A robot's ball screw and its motor must share one axis; this block holds both. Datum in mm: buffer face x 0, centreline y 0, foot z 0, axis z 26.
- Frame under the foot: M6 threads at x 36/60, 4 mm dowels at x 48, all y ±17.5.
- Two bearings, 28 outside, 16 long together, from x 3; the shaft is 15 before them. A retainer, 40 × 30, clamps their outer rings from the motor side; its M4 × 25 screws come from x 0 at y ±15.5, z 15/37.
- Motor face at x 78: pilot 30, four M4 × 12 on a 46 circle at 45°, flange 5 thick.
- Coupling, 26 in diameter, x 38–70, tightened from above. It takes 0.15 of offset.
- Buffer at x 0, 28 across: M3 at z 7.5/44.5; blow 7 kN, estimated.
- A carriage passes above z 51, outside y ±25.5.
- 1,500 a year.

One piece carries both seats so that they can be bored in one clamping, from the probed foot. That holds each within a 0.03 mm zone and keeps the axis height within ±0.02 mm, well inside what the coupling accepts.

Seen from the side the block is a U, open above for the coupling's clamp screws. That profile is extruded in 6063-T6 and sliced to 48 mm, 1.5 mm clear of the carriage on each side; its top, at z 49, clears the carriage by 2 mm.

The bearing post is 21 mm thick: a 3 mm step, 16 mm of bearings, and 2 mm of bore left to guide the retainer. The step is recessed to 23 mm, so it presses only on the outer ring. The motor plate is 8 mm thick, two diameters of M4 thread, with a relief groove at its foot where the tap runs out. The foot is 10 mm thick, with clearance holes for the screws and slip holes for the dowels.

CAD program (FreeCAD, mm):

```python
"""Motor block. Heights here are 11 more than in the brief: the foot is at z 11, the axis at z 37."""

import math
import FreeCAD as App
import Part
from FreeCAD import Vector


def four(a, b):
    return [(i * a, j * b) for i in (-1, 1) for j in (-1, 1)]


def bolt_circle(pcd, angle):
    return four(pcd / 2 * math.cos(math.radians(angle)), pcd / 2 * math.sin(math.radians(angle)))


SIDES = (-1, 1)
PITCH = {2.5: 0.45, 3: 0.5, 4: 0.7, 5: 0.8, 6: 1, 12: 1}
TAP_DRILL = {3: 2.5, 4: 3.3, 5: 4.2, 6: 5, 12: 11}
CLEAR = {2.5: 2.7, 3: 3.4, 4: 4.5, 5: 5.5, 6: 6.6}
RUN_OUT = 2  # pitches of core hole under a blind thread
MOUTH, LEAD_IN = 0.3, 0.5  # chamfers on small holes and on seats
DOWEL_SLIP = 4.02
AXIS_Z = 37
STOCK = 0.5
SEAT_Z = 11
STOPPER_SCREW_R, STOPPER_THREAD = 18.5, 7
SHAFT_WAY_D = 17  # through the wall behind the buffer
BLOCK_L, BLOCK_W, BLOCK_TOP_Z, BLOCK_FOOT_T, PLATE_T = 78, 48, 60, 10, 8
RELIEF_W, RELIEF_Z = 3, 18  # lets the tap run out of the lower motor threads
BEARING_D = 28
STEP_T, STEP_D, STEP_RELIEF, POST_T = 3, 23, 0.5, 21  # the step bears on the outer ring only
BLOCK_SCREWS = [(x, s * 17.5) for x in (36, 60) for s in SIDES]
BLOCK_DOWELS = [(48, s * 17.5) for s in SIDES]
RETAINER_SCREWS = four(15.5, 11)  # from the buffer's side, close round the bearing bore; 1.5 N m, with locking compound
RETAINER_CBORE_D, RETAINER_CBORE_H = 7.5, 4.4
PILOT_D = 30
MOTOR_SCREWS = bolt_circle(46, 45)
TO_MOTOR = Vector(1, 0, 0)
TO_FAR = Vector(-1, 0, 0)


def outline(corners, y):
    """A face across y, from corners given as x, z and radius."""
    points = [Vector(u, y, v) for u, v, r in corners]
    arcs = []
    for i, p in enumerate(points):
        radius = corners[i][2]
        back = (points[i - 1] - p).normalize()
        ahead = (points[(i + 1) % len(points)] - p).normalize()
        half = back.getAngle(ahead) / 2
        reach = radius / math.tan(half)
        inward = (back + ahead).normalize()
        middle = p + inward * (radius / math.sin(half) - radius)
        arcs.append((p + back * reach, middle, p + ahead * reach))
    edges = []
    for i, (start, middle, end) in enumerate(arcs):
        edges.append(Part.LineSegment(arcs[i - 1][2], start).toShape())
        edges.append(Part.Arc(start, middle, end).toShape())
    return Part.Face(Part.Wire(edges))


def from_above(points, z):
    return [(Vector(x, y, z), Vector(0, 0, 1)) for x, y in points]


def from_end(points, x, facing, z0=AXIS_Z):
    return [(Vector(x, y, z0 + z), facing) for y, z in points]


def drill(shape, places, d, depth, chamfer_by=0):
    """A hole at each of the places."""
    for point, facing in places:
        inward = facing * -1
        shape = shape.cut(Part.makeCylinder(d / 2, depth, point, inward))
        if chamfer_by:
            shape = shape.cut(Part.makeCone(d / 2 + chamfer_by, d / 2, chamfer_by, point, inward))
    return shape


def tap_blind(shape, places, d, depth):
    shape = drill(shape, places, d, depth, MOUTH)
    return drill(shape, places, TAP_DRILL[d], depth + RUN_OUT * PITCH[d])


ON_AXIS = [(0, 0)]
STOPPER_SCREWS = [(0, s * STOPPER_SCREW_R) for s in SIDES]
BLOCK_OUTLINE = [
    (0, SEAT_Z - STOCK, 1), (BLOCK_L + STOCK, SEAT_Z - STOCK, 0.5), (BLOCK_L + STOCK, BLOCK_TOP_Z, 1), (BLOCK_L - PLATE_T, BLOCK_TOP_Z, 1),
    (BLOCK_L - PLATE_T, RELIEF_Z, 0.5), (BLOCK_L - PLATE_T - RELIEF_W, RELIEF_Z, 1), (BLOCK_L - PLATE_T - RELIEF_W - 1, SEAT_Z + BLOCK_FOOT_T, 1),
    (POST_T, SEAT_Z + BLOCK_FOOT_T, 1.5), (POST_T, BLOCK_TOP_Z, 1), (0, BLOCK_TOP_Z, 0.5)]

block = outline(BLOCK_OUTLINE, -BLOCK_W / 2).extrude(Vector(0, BLOCK_W, 0))
# machined foot and motor face
block = block.common(Part.makeBox(2 * BLOCK_L, 2 * BLOCK_W, 2 * BLOCK_TOP_Z, Vector(-BLOCK_L, -BLOCK_W, SEAT_Z)))

block = drill(block, from_end(ON_AXIS, BLOCK_L, TO_MOTOR), PILOT_D, PLATE_T, LEAD_IN)

bearing = from_end(ON_AXIS, POST_T, TO_MOTOR)
block = drill(block, bearing, BEARING_D, POST_T - STEP_T, LEAD_IN)
block = drill(block, bearing, STEP_D, POST_T - STEP_T + STEP_RELIEF)
block = drill(block, bearing, SHAFT_WAY_D, POST_T)

block = drill(block, from_end(MOTOR_SCREWS, BLOCK_L, TO_MOTOR), 4, PLATE_T, MOUTH)

retainer = from_end(RETAINER_SCREWS, 0, TO_FAR)
block = drill(block, retainer, RETAINER_CBORE_D, RETAINER_CBORE_H)
block = drill(block, retainer, CLEAR[4], POST_T)

block = tap_blind(block, from_end(STOPPER_SCREWS, 0, TO_FAR), 3, STOPPER_THREAD)

block = drill(block, from_above(BLOCK_SCREWS, SEAT_Z + BLOCK_FOOT_T), CLEAR[6], BLOCK_FOOT_T, MOUTH)
block = drill(block, from_above(BLOCK_DOWELS, SEAT_Z + BLOCK_FOOT_T), DOWEL_SLIP, BLOCK_FOOT_T, MOUTH)

result = block
Part.show(result)
```
